Design the spring that clamps one stranded wire, 0.08 to 4 mm², against a fixed copper tongue in a terminal block; with four to a block we need 8,000,000 a year. Take x from the tongue's flat back and y from the rail: the tongue is 0.8 mm thick, its 3.5 mm wide tip carries a ridge out to x = -1.1 at y = 20.4 and hooks back over x = 0 above y = 21, and a fixed post fills x = 0.7 to 3.7, y = 12 to 19.2. The pocket is 5.2 mm wide, its floor is at y = 10.8, and its far wall runs from x = 5.3 at y = 13.2 to x = 6.9 at y = 17; a free end may slide out to x = -7 over supports at y = 19. A 3.5 x 0.5 mm screwdriver from above, on the post's far side, must open 3.1 mm beyond the ridge for the wire, which then has to hold a 60 N pull.

The clamp must shut on a 0.3 mm wire and still open past 3.1 mm, so the spring needs long travel in a small loop. I use hard 301 stainless strip, 0.35 mm thick and 4.9 mm wide, punched flat and then looped on a multi-slide.

A flat leg lies on the tongue's back. A bow, of 1.8 mm inside radius in the closed clamp, about five thicknesses, passes under the post, and an arm rises to a knee that the blade pushes. From there a sloping shoulder leads into the clamping leg, which crosses over the tongue.

That leg has a window 3.7 mm wide, leaving 0.6 mm webs. The tongue's tip and the flat leg's end, narrowed to 3.5 mm, stand in it. The window's outer edge rests on the ridge's flank, so the clamp closes fully. Swinging the arm 32 degrees onto the post moves the window 3.3 mm, and its 4.9 mm length still clears the flat leg.

Formed to the shape of the closed clamp, the spring would only touch the ridge and not press on it. The bow is therefore formed 20 degrees further open, to 145 degrees instead of 165, and to 2.07 mm inside radius: at 1.8 mm its strip would be 0.7 mm shorter, and the window's edge 0.5 mm off the ridge in the closed clamp. So formed, the clamping leg passes just above the flat leg's end, and has to be lifted 0.6 mm over it when the spring is first squeezed onto the tongue. The first swing onto the post, done once on the line, sets 12 of these; the other 8 then press with about 6 N on the tongue. This needs strip tempered to a yield of 2000 MPa.

Grip under 60 N has to be proved by a pull test.

CAD program (CadQuery, mm):

```python
"""Cage spring."""

import math

import cadquery as cq

TIP_W = 3.5
SPRING_T = 0.35
SPRING_W = 4.9
BOW_R, BOW_Y = 1.8, 13.3  # in the closed clamp
# degrees of the closed bow, and by which it is formed further open: what its first opening sets, and what then presses
BOW, PRESET, PRELOAD = 165, 12, 8
FORMED = BOW - PRESET - PRELOAD
BOW_GAIN = (BOW_R + SPRING_T / 2) * (BOW / FORMED - 1)  # the formed bow's larger radius keeps its strip as long
TAB_FOOT, TAB_TOP = 19.3, 20.7  # the contact leg's end, as narrow as the tip
WINDOW_W, WINDOW_END = 3.7, 3.9  # opens 3.3, for gauge A4 of IEC 60947-1 (3.6 x 3.1, 4 mm2 flexible)
CLAMP_EDGE = -1  # the window's outer edge presses on the ridge's flank
SPRING_PATH = [TAB_FOOT - BOW_Y, (BOW_R + BOW_GAIN, FORMED), 0.5, (4, -22), 2, (1.4, 90), 0.4, (2.5, 20), 0.4, (16, 27), 0.4]


def strip_outline(start, heading, path, thickness):
    """The outline of a bent strip. The path lists straight lengths and bends (inside radius, degrees to the left)."""
    moves = []  # chord and turn; a bend takes two, by way of its middle
    for step in path:
        if isinstance(step, tuple):
            radius, angle = step
            chord = 2 * (radius + thickness / 2) * math.sin(math.radians(abs(angle) / 4))
            moves += [(chord, angle / 2)] * 2
        else:
            moves.append((step, 0))

    x, y = start
    left, right = [], []
    for chord, turn in [(0, 0)] + moves:
        direction = math.radians(heading + turn / 2)
        x += chord * math.cos(direction)
        y += chord * math.sin(direction)
        heading += turn
        dx = -thickness / 2 * math.sin(math.radians(heading))
        dy = thickness / 2 * math.cos(math.radians(heading))
        left.append((x + dx, y + dy))
        right.append((x - dx, y - dy))

    outline = cq.Workplane("XY").moveTo(*right[0])
    for side, end in ((right, left[-1]), (left[::-1], right[0])):
        outline = outline.lineTo(*side[1])
        for i in range(2, len(side), 3):
            outline = outline.threePointArc(side[i], side[i + 1]).lineTo(*side[i + 2])
        outline = outline.lineTo(*end)
    return outline.close()


window = (
    cq.Workplane("XY")
    .box(WINDOW_END - CLAMP_EDGE, TAB_TOP - TAB_FOOT, WINDOW_W)
    .edges("|Y")
    .fillet(SPRING_T / 2)
    .translate(((CLAMP_EDGE + WINDOW_END) / 2, (TAB_FOOT + TAB_TOP) / 2, 0))
    # from its place in the closed clamp, the window goes with the leg to the formed shape
    .rotate((BOW_R + SPRING_T, BOW_Y, 0), (BOW_R + SPRING_T, BOW_Y, 1), FORMED - BOW)
    .translate((BOW_GAIN * (1 - math.cos(math.radians(FORMED))), -BOW_GAIN * math.sin(math.radians(FORMED)), 0))
)
tab = (
    cq.Workplane("XY")
    .box(SPRING_T, TAB_TOP - TAB_FOOT, TIP_W)
    .translate((SPRING_T / 2, (TAB_FOOT + TAB_TOP) / 2, 0))
)

spring = (
    strip_outline((SPRING_T / 2, TAB_FOOT), -90, SPRING_PATH, SPRING_T)
    .extrude(SPRING_W / 2, both=True)
    .cut(window)
    .union(tab)
)

result = spring
```
